Under a floor robot, this part surrounds the main brush roller, 160 mm long, whose blades and bristles are 40 mm across over its middle 156 mm and whose ends are 22 mm across, and owners take it off by hand to clear hair. With zero at the roller's middle and heights from the floor, the roller's axis is at 20 mm; the frame above has its rim at 7 mm, outer walls 23.8 mm before and behind the axis, inner ends at ±81.9 mm, and on both walls, at ±52 mm along the roller, ledges 12 mm wide and 0.9 mm proud at the rim, with tops at 15 mm. The brush's gear case begins at −85.5 mm and reaches down beside the part to 3.4 mm. The part must also hold up a 14 mm bearing cap at 85 to 90.5 mm, in a pocket of the frame that ends at 91 mm, and carry a 152 mm rubber lip, whose 1.6 × 1.6 mm tongue sits 18.6 mm behind the axis; it slides over carpet and sills under up to 35 N, stays 2 mm off hard floors, and 50,000 are made yearly.

Owners remove it without tools, so four hooks grip the frame's ledges. Each is 12 mm wide, 1 mm thick at its root and 10.9 mm long to its nose. It springs out 0.8 mm, a strain of 3 × 1 × 0.8 / (2 × 10.9²) = 1.0%. ABS stands about 1.8% once, but only about 1.1% time after time, so a root of 1.6 mm, which would strain 1.6%, is too thick for regular cleaning. A ramp under each nose lets go when the guard is pulled.

The plate is 2 mm thick with its underside 3 mm off the floor, and its edges slope so that they ride up on carpet. A raised border bears on the frame's rim, so a sill's push from below goes into the frame and not into the hooks. A push from ahead reaches the frame through the two front hooks, which meet their ledges 2 mm above their roots. Even all 35 N bends them with only 35 / 2 × 2 / (12 × 1² / 6) = 17.5 MPa, and ABS bears about 40 MPa.

At the plate's top the roller is 26.5 mm wide, so the 158 × 29 mm window clears it by 1.25 mm on each side, and the blades' ends by 1 mm. A small post holds up the bearing cap: with the guard off, the roller is free to come out. Along the roller, the gear case stops the guard after 0.4 mm one way. The other way, the post alone would let it slip 2.1 mm before meeting the end of the cap's pocket, and the window's edge would rub on the blades. A rib 1.2 mm thick therefore lengthens the post by 1.7 mm toward that end, which leaves the guard 0.4 mm; a solid post 4.1 mm thick would leave a sink mark in the 2 mm plate. The rubber lip's groove lies in a thickened strip.

Windows beside the hooks let the mould's core form them without slides.

CAD program (CadQuery, mm):

```python
"""Brush guard. x runs along the roller from its middle, y to the robot's front and z up from the floor; the roller's axis lies at y = -20, z = 20."""

import math
import cadquery as cq

THIN = 2
DRAFT = 1
SHUT_OFF = 3
ROLLER_Y = -20
ROLLER_R = 20
ROLLER_HALF = 80
TROUGH_R = 21.5
TROUGH_HALF = 81.5
TROUGH_RIM = 7
BRUSH_CASE_X = -85.5
CAP_R, CAP_X = 7, (85, 90.5)
GUARD_LOW, HOOK_X, HOOK_W, HOOK_LEDGE, HOOK_RAMP = 3, 52, 12, 15, 0.9
LIP_Y, LIP_TONGUE = ROLLER_Y - 16, (-3.4, -1.8, 1.6)  # the tongue's rear and front face, and its height
FAR = 250  # beyond the body


def grown(height, draft=DRAFT):
    """What a drafted wall gains over that height."""
    return height * math.tan(math.radians(draft))


def block(x0, x1, y0, y1, z0, z1, draft=DRAFT):
    """The rectangle at z0, drawn to z1; it narrows on the way by the draft."""
    origin = ((x0 + x1) / 2, (y0 + y1) / 2, z0)
    return cq.Workplane("XY", origin=origin).rect(x1 - x0, abs(y1 - y0)).extrude(z1 - z0, taper=draft)


TROUGH_REAR, TROUGH_FRONT = (ROLLER_Y + way * (TROUGH_R + THIN + grown(ROLLER_R - TROUGH_RIM, 1.5)) for way in (-1, 1))


def guard_hook(side, face, way):
    """Hook that stands outside that face of the brush frame; it has a lead-in, and a ramp that lets go under a pull."""
    nose = HOOK_LEDGE + HOOK_RAMP
    points = [(1, GUARD_LOW + THIN), (2, GUARD_LOW + THIN), (1.6, nose + 2.6), (1.2, nose + 2.6), (0.1, nose + 0.3), (0.1, nose), (0.9, nose - 1)]  # its root is thin enough for regular cleaning
    x = side * HOOK_X
    return (
        cq.Workplane("YZ", origin=(x, 0, 0))
        .polyline([(face + way * y, z) for y, z in points])
        .close()
        .extrude(HOOK_W, both=True)
        .intersect(block(x - HOOK_W / 2, x + HOOK_W / 2, face - 10, face + 10, GUARD_LOW + THIN, HOOK_LEDGE + 4, SHUT_OFF))
    )


def guard_window(side, face, way):
    x = side * HOOK_X
    return block(x - HOOK_W / 2, x + HOOK_W / 2, face - way * 2.4, face + way, GUARD_LOW, TROUGH_RIM, 0)


floor, x0, x1 = GUARD_LOW + THIN, BRUSH_CASE_X + 0.4, CAP_X[1] + 2.6
rear, front = TROUGH_REAR - 3.2, TROUGH_FRONT + 3.2

plate = cq.Sketch().rect(x1 - x0, front - rear).vertices().fillet(3)
bevel = grown(THIN, 25)
ramps = (
    cq.Workplane("YZ")
    .polyline([(rear, floor), (rear + bevel, GUARD_LOW), (front - bevel, GUARD_LOW), (front, floor)])
    .close()
    .extrude(FAR, both=True)
)
slot = (
    cq.Workplane("XY", origin=(0, ROLLER_Y, GUARD_LOW))
    .rect(2 * ROLLER_HALF - 2, 29)
    .extrude(THIN)
    .edges("|Z")
    .fillet(0.5)
)
cap_x = sum(CAP_X) / 2

guard = (
    cq.Workplane("XY", origin=((x0 + x1) / 2, (rear + front) / 2, floor))
    .placeSketch(plate)
    .extrude(-THIN, taper=DRAFT)
    .intersect(ramps)  # its edges ride up on carpet
    .union(block(x0 + 0.2, CAP_X[0] - 0.3, TROUGH_REAR + 0.1, TROUGH_FRONT - 0.1, floor, TROUGH_RIM))
    .cut(block(-TROUGH_HALF, TROUGH_HALF, ROLLER_Y - TROUGH_R, ROLLER_Y + TROUGH_R, floor, TROUGH_RIM, 0))
    .cut(slot)
    .union(block(3 - ROLLER_HALF, ROLLER_HALF - 3, ROLLER_Y - TROUGH_R - 0.1, LIP_Y - 0.6, floor, floor + 1, 0))
    .cut(block(3.9 - ROLLER_HALF, ROLLER_HALF - 3.9, LIP_Y + LIP_TONGUE[0], LIP_Y + LIP_TONGUE[1], GUARD_LOW, GUARD_LOW + LIP_TONGUE[2] + 0.1, 0))  # groove of the lip
    .union(block(cap_x - 1.2, cap_x + 1.2, ROLLER_Y - 4, ROLLER_Y + 4, floor, ROLLER_R - CAP_R))  # holds the end cap up
    .union(block(cap_x, CAP_X[1] + 0.15, ROLLER_Y - 0.6, ROLLER_Y + 0.6, floor, ROLLER_R - CAP_R))  # rib that stops the guard at the end of the cap's pocket
)
for side in (1, -1):
    for face, way in ((TROUGH_REAR, -1), (TROUGH_FRONT, 1)):
        guard = guard.cut(guard_window(side, face, way)).union(guard_hook(side, face, way))

result = guard
```
